- Spacer on an M6 clamp bolt. It lets a fitter tighten the bolt fully while a spring alone sets the load on a filter's gasket.
- It stands on a deck, round an 8.7 mm hole; a washer and the bolt's head come down on its top.
- The clamped frame's upper face lies 88 mm above the deck. The spring on it must be held at 24 mm.
- The spring has 11 mm inside diameter. The frame has an 11 mm hole for the sleeve and moves along it as the gasket settles.
- Load: the full pull of a tightened M6 bolt.
- Stainless surroundings, gassed with disinfectant.
- Five in a cabinet, 10,000 a year.

The length follows from the stack: 88 + 24 = 112 mm above the deck, less 1.6 mm for a washer under the foot, is 110.4 mm. With the bolt's washer stopped there, the spring has its 24 mm as soon as the bolt comes tight.

Outside, 10 mm leaves 0.5 mm all round in the frame's hole and in the spring, so both can slide. Inside, a 1.5 mm wall leaves a 7 mm bore for the 6 mm bolt.

That wall gives 40 mm² of section. The bolt's thread has 20 mm², so the wall sees half the bolt's stress. On the bare deck only the ring outside the 8.7 mm hole bears, 19 mm². A fully tightened A2-70 bolt pulls about 6 kN, which is 310 N/mm² there, and 304 yields at about 210. Such a foot takes only 4 kN and misses the full pull by a third. So the sleeve stands on a plain stainless M6 washer, 12 mm wide and 1.6 mm thick; the cabinet's parts list needs five of them. The washer does not pass the frame's 11 mm hole, so it is slipped in under the frame and laid over the deck's hole before the sleeve goes in. That is done once the filter is in place, which could otherwise sweep the washer under its gasket. The tube then bears on its whole section, at 150 N/mm², and the washer on 54 mm² of the deck, at 110 N/mm².

It is therefore 304 tube, sawn to length with square ends, with nothing to machine.

The part in FreeCAD (millimetres):

```python
"""Supply sleeve."""

import FreeCAD as App
import Part
from FreeCAD import Vector

T = 1.5
T_FRAME = 3
T_CLOTH = 1
SQUEEZED = 4
DECK = 820.5
SUPPLY = (1118, 508, 76)
SUPPLY_Z = DECK + T + SQUEEZED
BRIM_Z = SUPPLY_Z + SUPPLY[2] + SQUEEZED
CLAMP_TOP = BRIM_Z + T_CLOTH + T_FRAME
SPRING_FITTED = 24  # the spring then presses with 195 N
FOOT_WASHER = 1.6  # a plain M6 washer between the deck and the sleeve's foot
SUPPLY_SLEEVE = 10, 1.5, CLAMP_TOP + SPRING_FITTED - DECK - T - FOOT_WASHER  # outside, wall, length


def make_sleeve(d, wall, length):
    """The bolt's washer comes tight on its top, at z = 0; its foot is at z = -length."""
    base = Vector(0, 0, -length)
    sleeve = Part.makeCylinder(d / 2, length, base)
    return sleeve.cut(Part.makeCylinder(d / 2 - wall, length, base))


result = make_sleeve(*SUPPLY_SLEEVE)
Part.show(result)
```
